The middle of a model loader's wheel shows a washer and a screw head that hold the wheel hub on. They need a cover that keeps sand out and looks like the end cap of a full-size hub.

- Datum: the flat floor of the hub's outer recess. The floor is 36.6 mm across and lies 3 mm below the hub's face.
- In the middle stands a 12 mm washer, 1 mm thick, with a screw head on it 7.6 mm across and 2.2 mm high.
- The hub has six M1.6 threads on a 14.2 mm radius.
- The wheel's disc is bolted onto the hub's face, around the cover. It is 3 mm thick and has a 41 mm bore.
- The tyre's side is 13 mm out from the datum; the cover must stay inside it.
- No working load, only knocks and grit.
- Painted, in view.
- The yearly need is 1,200.

Only shape matters here, so the cover is turned from 6061-T6 bar, which is light and takes paint. Its outer face is turned and drilled in one set-up; the pocket underneath is turned in a second, after parting off.

It is a disc of 34 mm, clear of the recess wall, and 4.5 mm thick. It stands 1.5 mm proud of the hub's face, but the wheel's disc on that face is 3 mm thick, so the cover ends 1.5 mm below the disc, and far inside the tyre. Underneath, a pocket 12.5 mm wide and 3.4 mm deep takes the washer and screw head, which are 3.2 mm high together. The cover therefore sits flat on the hub, and a screw that worked loose would meet it after 0.2 mm.

Six 1.9 mm holes match the hub's threads. Their counterbores, 3.3 mm wide and 1.5 mm deep, sink the screw heads almost flush and leave 3 mm of metal under them. The outer edge has a 0.6 mm chamfer. Two shallow 2 mm holes mark the face.

The model, in FreeCAD:

```python
"""Hub cover."""

import math
import FreeCAD as App
import Part
from FreeCAD import Vector

CLEAR = {1.6: 1.9, 2: 2.4, 2.5: 2.9, 3: 3.4, 4: 4.5, 5: 5.5}


def drill(shape, places, d, depth):
    """Holes that enter at each place and run down its -z."""
    return shape.cut([Part.makeCylinder(d / 2, depth, place - Vector(0, 0, depth)) for place in places])


def ring(r, count, z=0, start=0):
    angles = [math.radians(start + 360 * k / count) for k in range(count)]
    return [Vector(r * math.cos(a), r * math.sin(a), z) for a in angles]


COVER_T, COVER_RECESS = 4.5, 12.5
COVER_SCREWS = ring(14.2, 6, COVER_T)


def make_hub_cover():
    cover = Part.makeCylinder(17, COVER_T)
    rim = [e for e in cover.Edges if isinstance(e.Curve, Part.Circle) and abs(e.CenterOfMass.z - COVER_T) < 1e-6]
    cover = cover.makeChamfer(0.6, rim)
    cover = cover.cut(Part.makeCylinder(COVER_RECESS / 2, 3.4))
    cover = drill(cover, COVER_SCREWS, CLEAR[1.6], COVER_T)
    cover = drill(cover, COVER_SCREWS, 3.3, 1.5)
    cover = drill(cover, [Vector(8, 0, COVER_T), Vector(-4, 7, COVER_T)], 2, 1)
    return cover


result = make_hub_cover()
Part.show(result)
```
